A chromed actuator rod needs a plain bearing at the mouth of its cylinder.
- Rod: 39.90 mm over the chrome, sliding at up to 250 mm/s over 204 mm, greased at assembly.
- Housing: aluminium, bore 48 H7. A wiper's rear face is at 0, and the housing bore ends at 25 mm.
- At 25 mm a rubber stop ring, 42 mm inside and 57.6 outside, lies across the housing's end. The bearing must back its inner part and not stand proud.
- Load: up to 560 N sideways, from 100 N at the rod's tip with the rod fully out, and up to 665 N forward on its end from the stop ring.
- The rod's play should stay below 0.1 mm at nominal sizes, as it sets how far the tool droops.
- Two shifts a day indoors; 1,500 a year.

The side load is small: 560 N over 40 x 25 mm is 0.56 MPa. What matters is a close, lasting fit and a firm end face for the rubber, so I choose phosphor bronze over a thin lined bush. It is turned from tube, with bore and outside cut in one chucking so that the wall is even.

The outside is 48.09 mm, a 0.09 press in the 48 housing, which holds it without a screw or a collar. Pressing closes the bore by about 0.04, so I turn it to 40.00. It ends near 39.96 and leaves the rod 0.06 of play.

At 25 mm long it finishes level with the housing's bore and backs the stop ring. All four edges have 0.5 mm lead-ins, for pressing in and for the rod.

The model, in CadQuery:

```python
"""Bushing."""

import cadquery as cq

LEAD_IN = 0.5
ROD_SIZE = 40
BUSH_D, BUSH_L, BUSH_GRIP = 48, 25, 0.09

bushing = (
    cq.Workplane("XY")
    .circle((BUSH_D + BUSH_GRIP) / 2)
    .circle(ROD_SIZE / 2)
    .extrude(BUSH_L)
    .edges("%CIRCLE")
    .chamfer(LEAD_IN)
)

result = bushing
```
